Cover for an operator panel, used standing, in a bakery where sticky hands and wet cloths are normal. Datum: middle of the lower back edge, against an upright plate that reaches 112 mm high. A door's edge passes 160.5 mm left of the middle. The same door runs on above the cover, with its lower edge 115 mm up: shut, it stands 5 mm forward of the plate, and it swings out over the cover.

It drops over a bracket 312 mm wide, with M4 threads in both sides at height 15, 40 and 160 mm forward. On top goes a touch screen: bezel 255 × 155, body 220 × 120 and 32 deep, M4 threads on 240 × 140. An emergency stop and a reset button, both for 22 mm holes, must be in reach on the right-hand side; the stop's head is 40 mm across, its contacts reach 47 mm inward. Depth up to 200 mm. Ten a year.

The bracket stands underneath and takes the leaning, so this is only a skin: 1.5 mm 304, laser cut and folded, open at the back and below. A front that stops short of the cheeks, by only 2 mm, lets water and dough in to the contacts from top to bottom of both corners. So the front runs over the cheeks' edges, and the corners are welded shut and ground smooth.

A cover 315 mm wide leaves the door 3 mm, but inside it measures 312 mm, the same as the bracket. Folded sheet varies by a few tenths, so it can jam. This one is 316 mm wide, which gives 0.5 mm of play on each side and leaves the door 2.5 mm. It is 110 mm high at the back, 195 mm deep, and its top falls 6 degrees toward the operator. That turns the screen to the eye a little and lets water run off the front.

The screen drops into a 221 × 121 opening, with four 4.5 mm holes for screws from inside, so the top shows no screw heads. The bezel leaves 30.5 mm of sheet on either side.

Both buttons sit in the right cheek at height 48, in 22.3 mm holes 78 and 135 mm forward. The 57 mm between them leaves room for a hand to hit the stop without touching the reset. Four 5 mm holes low in the cheeks take the fixing screws, so the cover lifts off upward once the door is open; a shut door stops it after 5 mm.

The model, in OpenSCAD:

```openscad
// Panel shell.

$fn = 96;

SKIN = 1.5;
LATCH_HOLE = 22.3;
PANEL_W = 316;  // 0.5 of play on each side of the bracket
PANEL_D = 195;
PANEL_H = 110;
PANEL_SLOPE = 6;
SCREEN_CUT = [221, 121];
SCREEN_HOLES = [240, 140];
BOTH = [-1, 1];
CLEAR_M4 = 4.5;

SHELL_BOLTS = [-40, -160];
SHELL_BOLT_Z = 15;
SHELL_BOLT_HOLE = 5;
STOP_BUTTON = [-78, 48];
RESET_BUTTON = [-135, 48];
PANEL_TOP = [0, -PANEL_D / 2, PANEL_H - PANEL_D / 2 * tan(PANEL_SLOPE)];

t = SKIN;
ahead = 3 - PANEL_D / 2;
behind = PANEL_D / 2 - 1;
edge = (PANEL_W - t) / 2;
front = t / 2 - PANEL_D;
bend = 2 * t;  // outside radius of the bends
eps = 0.01;

// Height of the sheet's middle at y
function middle(y) = PANEL_H + y * tan(PANEL_SLOPE) - t / 2 / cos(PANEL_SLOPE);

// The (y, z) of a point below the sloping top
function under(y, depth = 8) = [
    PANEL_TOP[1] + y * cos(PANEL_SLOPE) + depth * sin(PANEL_SLOPE),
    PANEL_TOP[2] + y * sin(PANEL_SLOPE) - depth * cos(PANEL_SLOPE)
];

function arc(centre, r, from, to, steps = 24) = [
    for (i = [0 : steps])
        let (a = from + (to - from) * i / steps)
            centre + r * [cos(a), sin(a)]
];

// Places children in the frame of the sloping top
module on_top() {
    translate(PANEL_TOP) rotate([PANEL_SLOPE, 0, 0]) children();
}

// Extrudes a section across the top, from y = start to y = end
module along_top(start, end) {
    on_top() translate([0, end, 0]) rotate([90, 0, 0])
        linear_extrude(end - start) children();
}

// Extrudes a (y, z) section from x = start to x = end
module across(start, end) {
    translate([start, 0, 0]) rotate([90, 0, 90])
        linear_extrude(end - start) children();
}

module top_section() {
    x = PANEL_W / 2;
    c = x - bend;
    polygon(concat(
        [[-x, -8]],
        arc([-c, -bend], bend, 180, 90),
        arc([c, -bend], bend, 90, 0),
        [[x, -8], [x - t, -8]],
        arc([c, -bend], bend - t, 0, 90),
        arc([-c, -bend], bend - t, 90, 180),
        [[t - x, -8]]
    ));
}

module front_section() {
    y = bend - PANEL_D;
    c = [y, PANEL_H + y * tan(PANEL_SLOPE) - bend / cos(PANEL_SLOPE)];
    polygon(concat(
        [under(ahead, 0)],
        arc(c, bend, 90 + PANEL_SLOPE, 180),
        [[-PANEL_D, 0], [t - PANEL_D, 0]],
        arc(c, bend - t, 180, 90 + PANEL_SLOPE),
        [under(ahead, t)]
    ));
}

module cheek_section() {
    polygon([
        under(behind),
        under(behind, 8 - eps),
        under(ahead, 8 - eps),
        under(ahead, t / 2),
        [front, middle(front) - t / 2],
        [front, 0],
        [under(behind)[0], 0]
    ]);
}

difference() {
    union() {
        along_top(ahead - eps, behind) top_section();

        // The front runs over the cheeks' edges, and is welded to them
        across(-PANEL_W / 2, PANEL_W / 2) front_section();

        for (s = BOTH)
            across(s * edge - t / 2, s * edge + t / 2) cheek_section();
    }

    // The upper corner is ground off by 2, to follow the bend along the side
    for (s = BOTH)
        along_top(-PANEL_D / 2 - 2, ahead + eps)
            polygon([
                [s * (PANEL_W / 2 - 3), 1],
                [s * (PANEL_W / 2 + 1), 1],
                [s * (PANEL_W / 2 + 1), -3]
            ]);

    on_top() {
        translate([0, 0, -t - 1])
            linear_extrude(t + 2)
                offset(r = 3)
                    square([SCREEN_CUT[0] - 6, SCREEN_CUT[1] - 6], center = true);

        for (x = BOTH, y = BOTH)
            translate([x * SCREEN_HOLES[0] / 2, y * SCREEN_HOLES[1] / 2, -t - 1])
                cylinder(d = CLEAR_M4, h = t + 2);
    }

    for (s = BOTH, y = SHELL_BOLTS)
        translate([s * edge, y, SHELL_BOLT_Z])
            rotate([0, 90, 0])
                cylinder(d = SHELL_BOLT_HOLE, h = t + 2, center = true);

    for (p = [STOP_BUTTON, RESET_BUTTON])
        translate([edge, p[0], p[1]])
            rotate([0, 90, 0])
                cylinder(d = LATCH_HOLE, h = t + 2, center = true);
}
```
